- Job: in a walking robot's hip, join the output of one servo to the case of the next, whose axis crosses the first at right angles 37.5 mm from the output's face (the datum).
- First servo: output 32 mm across, pilot 12 mm, three M3 threads and a 3 mm dowel on a 24 mm circle.
- A bearing's inner ring, bore 30 mm, outside 35 mm, width 5 mm or up to 0.1 less, sits on the output's face and must be clamped there. Its outer cap, with a 37 mm opening, ends 6.5 mm from the datum.
- The cap's four M3 cap screws, at ±17.5 mm both ways, are tightened after this part is on.
- Second servo: 48 x 48 x 40 mm, M3 threads at ±17.5 mm in both end faces, a 32 mm output in the front one. Its length may vary by 0.2 mm.
- Fork plates turn past both ends, 24 mm from the centre. The rear one reaches about 8 mm from the second axis toward the first servo.
- A lead's socket, 13.3 mm wide, lies in the second servo's rear face, 19 mm from its axis toward the first servo. The lead is tied 37 mm behind the centre.
- Loads: 170 N, and the servos' peaks of 15 N m about the second axis and 10 N m about the first.
- 80 a year.

The part has to centre a bearing, clamp it and hold a servo square to it, so it is milled from 6061-T6, with journal, hub and output holes in one set-up.

The 30 mm journal is 4.85 mm long, shorter than the ring, so the three screws press the ring between the 33 mm shoulder and the output. Even without their friction the dowel carries the first servo's 10 N m: 833 N at 12 mm, on 1.25 mm of full contact, is about 220 MPa, and 6061-T6 yields in bearing at about 386. Four 5.8 mm holes let the cap's screws and their 5.5 mm heads through.

A 4 mm web carries four lugs, each 3 mm thick and 9 wide at the screw. The 15 N m on screws 35 mm apart, shared by two ends, is 214 N at each lug. The first servo's 10 N m adds 94 N square to that, and the 170 N, shared by four lugs, up to 43 N in line with the 94: 254 N in all. One pair of lugs places the servo; the other stands 0.5 mm clear for shims, which take up the case's length. Screws are countersunk, because the fork plates pass 1 mm from one pair and 0.5 mm from the other.

A tongue 8 mm wide runs out to 43 mm for the lead's tie. It lies 24 mm from the second axis, clear of the rear fork plate's end.

The part in OpenSCAD (millimetres):

```openscad
// Hip bracket. Its shoulder clamps the hip bearing's inner ring on the module's output.
// z = 0 is the journal's end, 0.15 mm off the output's face; +x is behind.

$fn = 96;
eps = 0.01;

HIP_X = 82;                 // robot's middle to the second servo's axis

// Large module
SIDE = 48;
LENGTH = 40;
GAP = 4;
OUTPUT = 32;
CIRCLE = 24;
PILOT = 12;
M = 3;
CORNER = 17.5;

PILOT_H = 2;
LEAD_IN = 0.3;
PLATE = 3;                  // a lug's thickness
ROLLER = [30, 35, 41, 5];   // crossed roller bearing: bore, between the rings, outside, width; journal h6, rings up to 0.1 under width
CLAMP_GAP = 0.15;           // each ring's clamp stands so far off what it is screwed to, so its screws press the ring
SHIM = 0.5;                 // behind a cross bracket's loose lugs; picked from 0.3 to 0.7 to suit the module
LUG_LEAD_IN = 0.5;
SCREW_WAY = 5.8;            // the bearing cap's screws pass through the hip bracket
TONGUE = 43;
TONGUE_W = 8;
JOURNAL_L = ROLLER[3] - CLAMP_GAP;
PLUG_ROOM = 7.5;
PELVIS_X = LENGTH + 0.5;
HIP_REACH = HIP_X - PELVIS_X - GAP - CLAMP_GAP;
BOTH = [1, -1];

CLEARANCE = 3.4;            // M3
HEAD_ROOM = 6.2;
SINK = 2.24;                // ISO 10642 head, in diameters

web = HIP_REACH - SIDE / 2; // top of the web
under = web - 4;            // its underside
wide = CORNER + 1.5 * M;    // half width
lug = 3 * M;                // a lug's width
step = HIP_REACH - OUTPUT / 2 - 3;
top = HIP_REACH - CORNER + lug / 2;
seat = 7;                   // height of the output screws' heads

// distance from the axis to the inner faces of the lugs on each side
function inner(i) = LENGTH / 2 + (i > 0 ? SHIM : 0);

root = inner(1) + PLATE;
w = TONGUE_W / 2;

function arc(x, y, r, from, to, n = 24) =
    [for (k = [0:n]) let (a = from + (to - from) * k / n) [x + r * cos(a), y + r * sin(a)]];

// Places a piece drawn at +x, +y on side i, j.
module on_side(i, j) {
    mirror([i < 0 ? 1 : 0, 0, 0])
        mirror([0, j < 0 ? 1 : 0, 0])
            children();
}

// The journal, with its lead-in at z = 0, and the shoulder above it.
module journal() {
    r = ROLLER[0] / 2;
    shoulder = (OUTPUT + 1) / 2;
    rotate_extrude()
        polygon([
            [0, 0], [r - LEAD_IN, 0], [r, LEAD_IN], [r, JOURNAL_L],
            [shoulder, JOURNAL_L], [shoulder, web], [0, web]
        ]);
}

// A lug whose inner face is at x = face, and the step beside it.
module corner_lug(face) {
    back = face + PLATE;
    c = LUG_LEAD_IN;
    translate([0, wide, 0])
        rotate([90, 0, 0])
            linear_extrude(lug)
                polygon([[face, under], [back, under], [back, top], [face + c, top], [face, top - c]]);
    translate([face, PLUG_ROOM, under])
        cube([PLATE, wide - PLUG_ROOM, step - under]);
}

module tongue() {
    side = concat(
        [[root - 1, w + 8], [root, w + 8]],
        arc(root + 7.5, w + 7.5, 7.5, 180, 270),
        arc(TONGUE - 2, w - 2, 2, 90, 0)
    );
    translate([0, 0, under])
        linear_extrude(web - under)
            polygon(concat(side, [for (k = [len(side) - 1:-1:0]) [side[k][0], -side[k][1]]]));
}

// A reamed hole up from z = 0, with its lead-in there; a blind one ends in the drill's point.
module reamed(d, depth, blind = false) {
    r = d / 2;
    rotate_extrude()
        polygon([
            [0, -eps], [r + LEAD_IN + eps, -eps], [r, LEAD_IN], [r, depth],
            [0, depth + (blind ? 0.6 * r : 0)]
        ]);
}

// What the output needs: pilot bore, dowel hole and screw seats.
module output_holes() {
    for (a = [30, 150, 270])
        rotate([0, 0, a])
            translate([CIRCLE / 2, 0, 0]) {
                translate([0, 0, -eps])
                    cylinder(d = CLEARANCE, h = seat + 2 * eps);
                translate([0, 0, seat])
                    cylinder(d = HEAD_ROOM, h = web - seat + eps);
            }
    reamed(PILOT, web + eps);
    translate([0, CIRCLE / 2, 0])
        reamed(M, 2 * PILOT_H, blind = true);
}

// A countersunk screw's hole, from the lug's outer face at x = back.
module lug_hole(back) {
    r = CLEARANCE / 2;
    sink = SINK * M / 2;
    translate([back, CORNER, HIP_REACH - CORNER])
        rotate([0, -90, 0])
            rotate_extrude()
                polygon([
                    [0, -eps], [sink + eps, -eps], [r, sink - r],
                    [r, PLATE + eps], [0, PLATE + eps]
                ]);
}

difference() {
    union() {
        journal();
        translate([-inner(-1) - PLATE, -wide, under])
            cube([inner(-1) + inner(1) + 2 * PLATE, 2 * wide, web - under]);
        for (i = BOTH, j = BOTH)
            on_side(i, j) corner_lug(inner(i));
        tongue();
    }
    output_holes();
    for (i = BOTH, j = BOTH) {
        on_side(i, j) lug_hole(inner(i) + PLATE);
        translate([i * CORNER, j * CORNER, under - eps])
            cylinder(d = SCREW_WAY, h = top - under + 2 * eps);
    }
}
```
